Two parallel rods carry a platform out of an underwater air cylinder. This is one of them, with a travel of 100 mm.

Heights count from the shoulder that rests on the piston's parts, with the lift down:
- Below: a disc 1.5 mm thick with a 4.5 hole, then a piston with a 4.5 hole 2.2 deep and an M4 thread that ends 10.2 below the shoulder.
- Guide bore 6.03 mm, from 101 to 121, with a 6 mm PTFE seal at its top. That seal is slid on over the rod's upper end and must not be cut.
- A yoke from 123 to 133.5, with a reamed 5.5 mm hole. An M4 set screw enters from the rear at 127. A plate above it, at 133.5, takes the thrust.
- Loads: 75 N down; 1,225 N·mm of fore-and-aft bending at the yoke.
- A spanner must be able to hold it.
- 120 a year, in pigmented water.

The rod runs wet and through a seal, so it is 316, turned at both ends and then ground and polished to 5.96 mm. That leaves 0.07 mm of play in the guide.

Its upper end is thinner, 5.46 mm, and is reached by a 30° taper. The seal therefore passes the flats without touching them. Two flats, 4 mm apart and 4.5 long, take first the spanner and then the set screw. They are the upper end's weakest section in bending: 1,225 / 11.9 mm³ = 103 MPa, half the yield of 205. The end bears on the plate, so the 75 N do not pass through the screw.

Below the shoulder, a 4.48 mm pilot, 3.3 long, centres disc and piston. The M4 thread follows after a relief groove and ends at 9 mm, clear of the bottom of its hole.

CAD program (FreeCAD, mm):

```python
"""Lift rod. Its upper end passes through the yoke and bears on the lower plate."""

import math
import FreeCAD as App
import Part
from FreeCAD import Vector

STROKE = 100
FIT = 0.04  # comes off the rod's nominal diameters, 6 and 5.5
THREAD_START = 0.5
PITCH = {3: 0.5, 4: 0.7, 5: 0.8}  # ISO metric coarse threads
BASE_T = 6
GASKET_T = 0.5
FOOT_Z = BASE_T + GASKET_T
COLUMN_H = 199.5
LEAD_IN = 30  # degrees from the axis, of the taper that leads the seal onto the full diameter
GUIDE_L = 20
GUIDE_Z = COLUMN_H - GUIDE_L
COVER_T = 1.5
COVER_Z = FOOT_Z + COLUMN_H
BUMPER_T = 1
ROD_Z = GUIDE_Z - STROKE - BUMPER_T
ROD_D, ROD_STUD_L = 6, 9
PILOT_D = 4.5
PILOT_L = 3.3
PILOT_FIT = 0.02
RELIEF_W = 1.3  # thread relief
ROD_END_D = 5.5  # thinner than the rod seal, which passes the flats without touching
FLATS_AF, FLATS_L = 4, 4.5  # for a spanner, and for the rod screw
YOKE_GAP = 0.5
ROD_SCREW_H = 4
LOWER_Z = 218.5
YOKE_Z = COVER_Z + COVER_T + YOKE_GAP
YOKE_H = LOWER_Z - YOKE_Z
ROD_L = LOWER_Z - FOOT_Z - ROD_Z


def round_bar(d, z0, z1):
    """A cylinder on the z axis, from z0 to z1."""
    return Part.makeCylinder(d / 2, z1 - z0, Vector(0, 0, z0))


def rims(part, *circles):
    """The round edges of the given (diameter, height)."""
    edges = [e for e in part.Edges if isinstance(e.Curve, Part.Circle)]
    return [e for e in edges if any(abs(2 * e.Curve.Radius - d) < 0.001 and abs(e.Curve.Center.z - z) < 0.001 for d, z in circles)]


def flats(across, z0, z1):
    """The cutters of two flats that face +y and -y, from z0 to z1."""
    return [Part.makeBox(2 * across, across, z1 - z0, Vector(-across, y, z0)) for y in (-1.5 * across, across / 2)]


def lead_in(wide, narrow, z):
    """A seal's lead-in from height z, narrowing up the z axis."""
    return Part.makeCone(wide / 2, narrow / 2, lead_in_length(wide, narrow), Vector(0, 0, z))


def lead_in_length(wide, narrow):
    return (wide - narrow) / 2 / math.tan(math.radians(LEAD_IN))


def relief_d(m):
    return round(m - 1.4 * PITCH[m], 1)


body, end, neck = ROD_D - FIT, ROD_END_D - FIT, ROD_L - YOKE_H
full = neck - lead_in_length(body, end)
rod = round_bar(body, 0, full).multiFuse([
    lead_in(body, end, full),
    round_bar(end, neck, ROD_L),
    round_bar(PILOT_D - PILOT_FIT, -PILOT_L, 0),
    round_bar(relief_d(4), -PILOT_L - RELIEF_W, -PILOT_L),
    round_bar(4, -ROD_STUD_L, -PILOT_L - RELIEF_W),
]).removeSplitter()
rod = rod.makeChamfer(THREAD_START, rims(rod, (4, -ROD_STUD_L), (end, ROD_L)))
rod = rod.cut(flats(FLATS_AF, neck + ROD_SCREW_H - FLATS_L / 2, neck + ROD_SCREW_H + FLATS_L / 2))

result = rod
Part.show(result)
```
